- The innermost hoop of a fan's finger guard.
- Datum: the fan's axis.
- Next hoop outward: 18.75 mm mean radius, 1.6 mm wire. The gap between hoops may be 8 mm at most. At the centre, a 12 mm finger must be kept out.
- Spokes: four radial pairs of 1.6 mm stainless wire at 90°, each pair 6 mm apart on centres, with the centres of their ends 5.4 mm from the axis. The hoop lies on their room side and is joined to every wire it crosses.
- A spinning nut lies about 12 mm behind the spokes.
- It is wiped with kitchen cleaner and lives in steam.
- Quantity: 60,000 a year.

The hoop has to close the gap to its neighbour and tie the spoke ends together. I coil it from 1.6 mm stainless 304 wire, the same as the spokes, then cut it and butt weld it shut. Like wire on like wire welds evenly.

Its mean radius is 10.5 mm. That leaves 18.75 − 10.5 − 1.6 = 6.65 mm to the next hoop, inside the 8 mm limit. The spokes run about 4 mm further in than its inner edge and leave an opening about 10 mm across. That keeps a 12 mm finger out, so they guard the centre and no smaller hoop is needed.

It crosses eight wires. Between neighbouring pairs the crossings are about 10 mm apart along the hoop, and within a pair about 6 mm, which leaves room for electrodes. The bend is gentle, at more than six wire diameters.

The part in FreeCAD (millimetres):

```python
"""Guard ring A. A butt-welded hoop; number 1 is the innermost."""

import FreeCAD as App
import Part
from FreeCAD import Vector

WIRE, RING_FIRST, RING_PITCH = 1.6, 10.5, 8.25
number = 1

ring_radius = RING_FIRST + (number - 1) * RING_PITCH

result = Part.makeTorus(ring_radius, WIRE / 2, Vector(0, 0, 0), Vector(0, 0, 1))
Part.show(result)
```
